The fixed core of a direct-drive propeller motor holds the wound stator and the shaft's bearings. Datum: the top of the mounting plate, on the motor's axis.

- The plate is 5 mm thick with a 36.6 mm bore. Four M5 x 12 screws come up through it on a 72 mm circle.
- The stator has a 60 mm bore with a keyway and is 50 mm high, from 20 to 70 mm up.
- The shaft runs in two bearings, 12 x 28 x 8 mm. A 3 mm spring sits on the upper one, below the stator's top.
- The magnet ring, 112 mm across, turns from 20 mm up. Three leads of 6.4 mm pass out under it.
- Loads: 18 N m of torque, 380 N upward on the shaft through the lower bearing, and 27 N m of tilting.
- Cooling air must reach the inside; rain must drain.
- Two a year.

Stator seat and bearing bores must share one axis, so the base is turned from 6061 bar, which also carries heat away. It is anodised.

The bearings go as far apart as the height allows. Their centres are 53 mm apart, and 27 N m puts 510 N on each. The lower one sits under a shoulder, so the propeller's lift presses it home.

The stator slips on with 0.06 mm of clearance and is bonded, because a press fit would squeeze the bearing bore inside it. Peak torque is 600 N at that radius. Over 9,400 mm2 of bond this is 0.06 MPa, and a 2 mm pin hole adds a key.

The flange is 96 mm across and 8 mm thick. It gives the screws 7 mm of thread and leaves about 5 mm between leads and magnet ring. Eight 9 mm vents run up through the hub. They would open onto the solid plate, so slots 5 mm deep join them to eight more in the flange, for air and water.

CAD program (OpenSCAD, mm):

```openscad
// Rear motor base.

$fn = 96;
eps = 0.01;

BASE_D = 96;
MOTOR_BOLT_R = 36;  // four M5
PILOT_D = 36;
PILOT_H = 3;
FLANGE_H = 8;
BASE_VENT_D = 9;
BASE_VENTS = 8;
BASE_VENT_RINGS = [23.5, 40];  // through the hub, and through the flange under the coils
VENT_SLOT_W = 8;  // over the motor plate, from each vent in the hub to its vent in the flange, for air and rain
VENT_SLOT_H = 5;
STATOR_BORE = 60;
STATOR_Z = 20;
STATOR_H = 40;
STATOR_TOP = STATOR_Z + STATOR_H;
REAR_LONGER = 10;  // comes on top of STATOR_H, as this stator is 50 high: the upper bearing and the top of the hub stand so much higher
STATOR_SEAT_D = STATOR_BORE - 0.06;  // gap for the retaining compound
PIN_D = 2;  // the spring pin that keys the stator
PIN_L = 8;
STATOR_PIN_Z = STATOR_Z + STATOR_H / 2;
STATOR_SHOULDER_D = 65;
BEARING_D = 28;
BEARING_W = 8;
WAVE_SPRING = [17, 12.5, 3];  // outside, bore, fitted height; 6 high when free, it preloads both bearings with 50 N
BEARING_Z = [6, STATOR_TOP - WAVE_SPRING[2] - BEARING_W];
BEARING_SEAT_D = BEARING_D - 0.02;  // N7
BEARING_SHOULDER_D = 25;

lower = BEARING_Z[0];
upper = BEARING_Z[1] + REAR_LONGER;
top = STATOR_TOP + REAR_LONGER;
r_seat = STATOR_SEAT_D / 2;
r_bore = BEARING_SEAT_D / 2;
r_step = BEARING_SHOULDER_D / 2;

// Copies around the z axis, the first one at the angle start.
module polar(count, start = 0) {
    for (i = [0 : count - 1])
        rotate([0, 0, start + i * 360 / count])
            children();
}

module through_hole(d) {
    translate([0, 0, -PILOT_H - eps])
        cylinder(d = d, h = top + PILOT_H + 2 * eps);
}

// Half section of the base, as [radius, z].
module section() {
    polygon([
        [r_bore + 0.5, -PILOT_H], [PILOT_D / 2 - 0.5, -PILOT_H], [PILOT_D / 2, 0.5 - PILOT_H], [PILOT_D / 2, 0],
        [BASE_D / 2 - 0.5, 0], [BASE_D / 2, 0.5], [BASE_D / 2, FLANGE_H - 1], [BASE_D / 2 - 1, FLANGE_H],
        [STATOR_SHOULDER_D / 2, FLANGE_H], [STATOR_SHOULDER_D / 2, STATOR_Z], [r_seat, STATOR_Z],
        [r_seat, top - 1], [r_seat - 0.5, top], [r_bore + 0.5, top], [r_bore, top - 0.5],
        [r_bore, upper], [r_step, upper], [r_step, lower + BEARING_W], [r_bore, lower + BEARING_W], [r_bore, 0.5 - PILOT_H]
    ]);
}

module base() {
    difference() {
        rotate_extrude($fn = 192)
            section();

        polar(4)
            translate([MOTOR_BOLT_R, 0, 0])
                through_hole(5);

        polar(BASE_VENTS, 180 / BASE_VENTS) {
            for (radius = BASE_VENT_RINGS)
                translate([radius, 0, 0])
                    through_hole(BASE_VENT_D);
            translate([BASE_VENT_RINGS[0], -VENT_SLOT_W / 2, -eps])
                cube([BASE_VENT_RINGS[1] - BASE_VENT_RINGS[0], VENT_SLOT_W, VENT_SLOT_H + eps]);
        }

        translate([r_seat - PIN_L, 0, STATOR_PIN_Z])
            rotate([0, 90, 0])
                cylinder(d = PIN_D, h = PIN_L + eps);
    }
}

base();
```
